- Last pinion of a servo's gear train. Datum: its lower face, z up along the axis; mm.
- Turns at up to 295 rpm on a standing, hardened pin of 2.37. Side play on the pin sets the servo's backlash: 0.02 at most.
- Drives a hardened 40-tooth wheel: module 0.4, 20°, profile shift −0.35, 10.6 away, face from z 0 to 4.2. The ratio is 40:13.
- Carries a 51-tooth wheel, 15.6 across, from z 4.5 to 6.9, which brings in 1.5 N·m at stall.
- Between a faster gear that ends at z 0 and a bush flange at z 7.15.
- Tooth force 550 N for seconds at stall, a third of that in work. Greased, inside a sealed case.
- We cannot grind bores under 3.
- Quantity: 5,000 a year.

550 N on a tooth of module 0.4 calls for a hard surface over a tough core. That means 16MnCr5: turned, reamed, hobbed, case-hardened, then ground on the faces. Hardening can move the bore by a hundredth, half of the play allowed, and it is too small to grind. So it is reamed to 2.37, which leaves a hundredth to lap even where it has grown, and lapped after hardening, to 2.39 at most.

Thirteen teeth would be undercut at 20°, so they are shifted outward by 0.35. This cancels the wheel's shift and keeps the 10.6 centre distance. The root circle is 4.48, which leaves 1.04 of steel round the bore.

The teeth are hobbed over the whole 6.9 length. The last 2.4 is turned down to 5.2, and what remains of the teeth keys the carried wheel, so no separate key is needed. The full teeth end in a shoulder that the wheel is pressed against. They are 4.5 long, 0.3 more than the mate's face. A chamfer leads the stub in.

The model, in FreeCAD:

```python
"""Third pinion, drawn upside down: z 0 is the free end of the stub, which is z 6.9 in the brief."""

import math

import FreeCAD as App
import Part
from FreeCAD import Vector

LEAD_IN, EDGE = 0.3, 0.15  # chamfers of seats, and of small bores and pin ends


class Gear:
    def __init__(self, module, teeth, shift, face, cut=0):
        self.module, self.teeth, self.shift, self.face = module, teeth, shift, face
        self.cut = cut  # pointed tips are turned back by so much of a module


class Stub:
    """A pinion's teeth, turned down to d, key it in its wheel's broached bore."""

    def __init__(self, d, bore, length):
        self.d, self.bore, self.length = d, bore, length


THIRD_WHEEL = Gear(0.3, 51, -0.55, 2.4)
THIRD_PINION = Gear(0.4, 13, 0.35, 4.5)
PRESSURE_ANGLE, THINNING = 20, 0.01  # each tooth is thinned for backlash
THIRD_STUB = Stub(5.2, 4.9, THIRD_WHEEL.face)
CENTRE_BORE = 2.39
AXIS = Vector(0, 0, 1)


def tip_d(gear):
    return gear.module * (gear.teeth + 2 + 2 * gear.shift - 2 * gear.cut)


def tooth_point(gear, radius):
    """The point of a tooth's involute flank at that radius; the tooth stands on +X."""
    pressure, pitch_d = math.radians(PRESSURE_ANGLE), gear.module * gear.teeth
    there = math.acos(min(pitch_d / 2 * math.cos(pressure) / radius, 1))
    thickness = gear.module * (math.pi / 2 + 2 * gear.shift * math.tan(pressure)) - THINNING
    angle = thickness / pitch_d + math.tan(pressure) - pressure - math.tan(there) + there
    return Vector(radius * math.cos(angle), radius * math.sin(angle), 0)


def gear_outline(gear):
    root, tip = gear.module * (gear.teeth / 2 + gear.shift - 1.25), tip_d(gear) / 2
    base = gear.module * gear.teeth / 2 * math.cos(math.radians(PRESSURE_ANGLE))
    flank = [tooth_point(gear, base + (tip - base) * share) for share in (0, 0.15, 0.5, 1)]
    other_flank = [Vector(p.x, -p.y, 0) for p in flank]
    foot = tooth_point(gear, root)
    other_foot = Vector(foot.x, -foot.y, 0)

    # one tooth and the root arc that leads to the next one
    pitch = 2 * math.pi / gear.teeth
    next_angle = pitch - math.atan2(foot.y, foot.x)
    gap_middle = Vector(root * math.cos(pitch / 2), root * math.sin(pitch / 2), 0)
    next_foot = Vector(root * math.cos(next_angle), root * math.sin(next_angle), 0)
    curve, other_curve = Part.BSplineCurve(), Part.BSplineCurve()
    curve.interpolate(flank)
    other_curve.interpolate(other_flank)
    tooth = [
        Part.LineSegment(other_foot, other_flank[0]).toShape(),
        other_curve.toShape(),
        Part.Arc(other_flank[-1], Vector(tip, 0, 0), flank[-1]).toShape(),
        curve.toShape(),
        Part.LineSegment(flank[0], foot).toShape(),
        Part.Arc(foot, gap_middle, next_foot).toShape(),
    ]
    edges = [edge.rotated(Vector(), AXIS, i * 360 / gear.teeth) for i in range(gear.teeth) for edge in tooth]
    return Part.Face(Part.Wire(edges))


pinion = THIRD_PINION
stub = THIRD_STUB
bore = CENTRE_BORE

length, stub_r, tip_r = pinion.face + stub.length, stub.d / 2, tip_d(pinion) / 2 + EDGE
part = gear_outline(pinion).extrude(Vector(0, 0, length))

# the teeth are turned down to the stub, with a lead-in at its free end
turning = Part.makeCylinder(tip_r, stub.length)
turning = turning.cut(Part.makeCone(stub_r - LEAD_IN, stub_r, LEAD_IN))
turning = turning.cut(Part.makeCylinder(stub_r, stub.length - LEAD_IN, Vector(0, 0, LEAD_IN)))
turning.rotate(Vector(), AXIS, 180)  # the seam lies in a gap between teeth
part = part.cut(turning)

# bore, countersunk at both ends
part = part.cut(Part.makeCylinder(bore / 2, length))
part = part.cut(Part.makeCone(bore / 2 + EDGE, bore / 2, EDGE))
part = part.cut(Part.makeCone(bore / 2, bore / 2 + EDGE, EDGE, Vector(0, 0, length - EDGE)))

result = part
Part.show(result)
```
